- Each jaw of a bag fork has eight tines and two swing arms. This part ties them together, and two are used per jaw, one above the other.
- Datum: the part's middle, measured along its length.
- Tines: 15.9 mm thick, at ±54.5, ±163.5, ±272.5 and ±381.5 mm. Each has an M6 thread in its back edge.
- Swing arms: 19 mm thick, at ±209 mm, on the opposite side from the tines. Each has an M8 thread in its edge.
- When the robot swings a 75 kg bag at full speed, each tine pushes toward the arms with up to 200 N.
- A bent tine must be replaceable on its own.
- Mass counts, since the jaw swings with every bag.
- 800 a year.

The worst place is at a swing arm, where two tines hang beyond the support. Their moment is 200 N x (63.5 + 172.5) mm = 47 N m.

I use 6061-T6 flat bar, 25.4 x 15.875 mm, with the push acting through the thickness. The 9 mm hole for the arm's screw leaves 16.4 mm of width, so the stress is 47 N m / 690 mm³ = 68 MPa. That is well under the alloy's yield of about 240 MPa.

The bar is sawn to 800 mm, which puts the ends 11 mm beyond the outer tines. Ten plain holes go through it: eight of 6.6 mm for the tines and two of 9 mm for the arms. There are no threads in the bar, so each tine comes off with its own screws and the rest stay put.

Stock size, one saw cut and one drilling jig suit 800 pieces a year. Anodising finishes it.

CAD program (FreeCAD, mm):

```python
"""Tine bar."""

import FreeCAD as App
import Part
from FreeCAD import Vector

CLEAR = {3: 3.4, 4: 4.5, 5: 5.5, 6: 6.6, 8: 9, 10: 11, 12: 13.5, 16: 17.5, 20: 22}
ARM_X = 209
TINES = 8
TINE_PITCH = 109
BAR_L = 800
BAR_W = 25.4
BAR_T = 15.875

MINUS_Y = Vector(0, -1, 0)


def cutter(z, d):
    return Part.makeCylinder(d / 2, BAR_T, Vector(0, BAR_T / 2, z), MINUS_Y)


TINE_XS = [(k - (TINES - 1) / 2) * TINE_PITCH for k in range(TINES)]
TINE_BAR_HOLES = [(z, CLEAR[6]) for z in TINE_XS] + [(z, CLEAR[8]) for z in (-ARM_X, ARM_X)]
z0 = -BAR_L / 2

piece = Part.makeBox(BAR_W, BAR_T, BAR_L, Vector(-BAR_W / 2, -BAR_T / 2, z0))
piece = piece.cut([cutter(z, d) for z, d in TINE_BAR_HOLES])

result = piece
Part.show(result)
```
